In a window cleaning robot's start button, a blue lamp has to show at the surface although it sits on a circuit board well below. The button has a 2.4 mm hole square to the board; heights here are measured down that hole's axis from the button's outer face, which slopes 21 degrees there and is slightly arched. A 4.4 mm boss round the hole ends at 4.6 mm, and the board lies at 10.8 mm. The part travels with the button, which can tip 1.2 mm toward the board, so the lowest 2 mm above the board must stay free. On the side where the face climbs, the start switch stands 3.5 mm high on the board, its side 2 mm from the hole's axis. A full tip turns the button 3 degrees about its far end on that side, 3.5 mm above the level from which heights are measured. It sees fingers and splashes; 60,000 a year.

Light has to cross about 8 mm and leave flush with a sloping face. Clear PC carries it and survives being pressed by a finger, and moulding gives both diameters in one shot.

The upper stem is 2.3 mm thick at its lower end, 0.05 mm clear all round in the hole. Its end is cut to the same slope and arch as the button, so no edge is felt if the guide is turned the right way. Nothing would set the turn of a guide that is round all the way down: half a turn out, one edge would stand 0.9 mm proud. So the gluing jig holds it by the flat on its foot, given below. At the boss's end the guide widens to 3.4 mm. That shoulder stops it at the right height and gives a face for glue, which has to hold the guide against a finger's push.

The wider foot brings hardly any more light to the surface, since the step passes on only what meets the 2.3 mm stem. It ends 2.4 mm above the board, so at least 1.2 mm is left when the button tips fully. A round foot would hit the start switch: it would clear the switch's side by 0.35 mm, and a full tip swings its end, 11.9 mm below the turning point, 0.6 mm that way. So the foot has a flat on that side, from 1 mm below the shoulder down. It lies 1 mm from the axis at its top and 0.95 mm at the foot's end. That leaves 0.4 mm at full tip and keeps the whole face for glue. It shades some 4% of the stem's section at most. One degree of draft, on the flat too, lets the foot leave the mould, which parts at the shoulder, where a witness line is hidden. A straight stem would drag in its half, so it has half a degree, from 2.3 mm at the shoulder to 2.22 mm at the face, where the gap grows to 0.09 mm all round.

The model, in CadQuery:

```python
"""Light guide. Here z runs up from the window pane: on the hole's axis, at y = 88.2, the button's face is at z = 78.6,
the boss's end at 74 and the board at 67.8. The face climbs toward -y, where the start switch stands."""

import math
import cadquery as cq


def tan(a):
    return math.tan(math.radians(a))


DRAFT = 1.0
CROWN_Z = 95.9
ARCH_R = 245
STRIP_Z = 94.8
STRIP_R = ARCH_R - CROWN_Z + STRIP_Z  # arch of the strip round the button, whose own face stands 0.3 mm higher
LAMP_Y = 88.2
KEY_BOARD_Z = 66.2
BOARD_T = 1.6
GUIDE_D = 3.4
GUIDE_Z = 74
GUIDE_FLAT = 1  # from the hole's axis to the top of the foot's flat
FLAT_Z = GUIDE_Z - 1  # the shoulder above it stays whole for glue

foot_z = KEY_BOARD_Z + BOARD_T + 2.4
top_z = 84

# stem and foot, each narrowing away from the shoulder
guide = (
    cq.Workplane("XZ", origin=(0, LAMP_Y, 0))
    .polyline([
        (0, foot_z),
        (GUIDE_D / 2 - (GUIDE_Z - foot_z) * tan(DRAFT), foot_z),
        (GUIDE_D / 2, GUIDE_Z),
        (2.3 / 2, GUIDE_Z),
        (2.3 / 2 - (top_z - GUIDE_Z) * tan(DRAFT / 2), top_z),
        (0, top_z),
    ])
    .close()
    .revolve(360, (0, 0), (0, 1))
)

# the stem ends flush with the button's arched face
arch = (
    cq.Workplane("YZ", origin=(0, 0, STRIP_Z - STRIP_R))
    .circle(STRIP_R + 0.3)
    .extrude(30, both=True)
)
guide = guide.intersect(arch)

# flat that clears the start switch, and sets the guide's turn in the gluing jig
flat = (
    cq.Workplane("YZ")
    .polyline([
        (LAMP_Y - 3, FLAT_Z - 4),
        (LAMP_Y - GUIDE_FLAT + 4 * tan(DRAFT), FLAT_Z - 4),
        (LAMP_Y - GUIDE_FLAT, FLAT_Z),
        (LAMP_Y - 3, FLAT_Z),
    ])
    .close()
    .extrude(3, both=True)
)

result = guide.cut(flat)
```
